A pallet truck lifts 1.5 t by pulling a rod in each fork. Two of these plates, side by side, make the lever that pulls it; a round tube joins the left and right levers.

Datum: the main pivot; x rearward, z up, forks lowered.
- Rod pin, 20 mm: (-38, 17). It is held by a 6 mm spring pin through each plate. Pull: 19 kN a plate, forward.
- Main pivot: a 20 mm pin in a bush, 23 outside and 15 long; 15 kN a plate.
- Frame pin, 20 mm: (130, 65). A 4 mm keeper pin 15 mm ahead of it stops it turning.
- Tube, 44.45 mm: (15, 52).
- The lever swings 49°.
- Sideways room: from 12.5 to 31.9 mm off the fork's centre line. On the left lever, thrust washers 1.5 mm thick share it: outside each plate at the main pivot, and inside each at the frame pin. The right lever has none and floats.
- 800 a year.

There are 19.4 mm between the neighbours. A plate of 15.88 mm takes most of that and leaves 1.75 mm on each side: on the right lever for running and for weld error, on the left for the washers, with only 0.25 mm to spare. It also gives the 15 mm bush its full seat.

The outline is a belt round four bosses: 22 mm radius at the three pins and 38 at the tube, which leaves weld room round it. The weakest place is the rod pin's eye, where the spring pin's 6 mm hole crosses it. There, 24 mm of edge × (15.88 - 6) = 237 mm² carries 19 kN, or 80 MPa. S355 leaves room for shocks and for many lifts.

The bush sees 15,000 / (20 × 15) = 50 MPa, so it should be a greased bimetal one.

Plates are laser cut, with the tube's hole 0.3 mm over size for fitting. Welding moves the pivots, so all three are reamed in line through each pair afterwards.

CAD program (CadQuery, mm):

```python
"""Lever plate, drawn at its x and z in the truck: the main pivot lies at x = 270, z = 43, and the plate's middle plane on y = 0."""

import math
import cadquery as cq

HEAVY = 15.88
LEVER_PIVOT, LEVER_EYE, LEVER_ANCHOR, LEVER_TUBE = (270, 43), (232, 60), (400, 108), (285, 95)
PIN = 20
BUSH_OD = 23
SPRING_PIN = 6
TORSION_D = 44.45
KEEPER_R = 15
KEEPER_D = 4


def belt(*bosses):
    """The outline round bosses (x, y, radius), listed anticlockwise, on the XZ plane."""
    pairs = list(zip(bosses, bosses[1:] + bosses[:1]))
    ways = [math.atan2(b[1] - a[1], b[0] - a[0]) - math.acos((a[2] - b[2]) / math.dist(a[:2], b[:2])) for a, b in pairs]
    rim = lambda boss, way: (boss[0] + boss[2] * math.cos(way), boss[1] + boss[2] * math.sin(way))
    shape = cq.Workplane("XZ").moveTo(*rim(bosses[0], ways[0]))
    for (a, b), way, then in zip(pairs, ways, ways[1:] + ways[:1]):
        shape = shape.lineTo(*rim(b, way))
        shape = shape.threePointArc(rim(b, way + (then - way) % math.tau / 2), rim(b, then))
    return shape.close()


def keepers(*pivots):
    """Where the spring pins stand that keep the flag pins from turning."""
    return [(x - KEEPER_R, z) for x, z in pivots]


def make_lever_plate():
    plate = (
        belt((*LEVER_EYE, 22), (*LEVER_PIVOT, 22), (*LEVER_ANCHOR, 22), (*LEVER_TUBE, 38))
        .pushPoints([LEVER_EYE, LEVER_ANCHOR]).circle(PIN / 2)
        .pushPoints(keepers(LEVER_ANCHOR)).circle(KEEPER_D / 2)
        .pushPoints([LEVER_PIVOT]).circle(BUSH_OD / 2)
        .pushPoints([LEVER_TUBE]).circle((TORSION_D + 0.3) / 2)
        .extrude(HEAVY / 2, both=True)
    )
    spring_pin = (
        cq.Workplane("XY", origin=(LEVER_EYE[0], 0, LEVER_EYE[1] - 26))
        .circle(SPRING_PIN / 2)
        .extrude(62)
    )
    return plate.cut(spring_pin)


result = make_lever_plate()
```
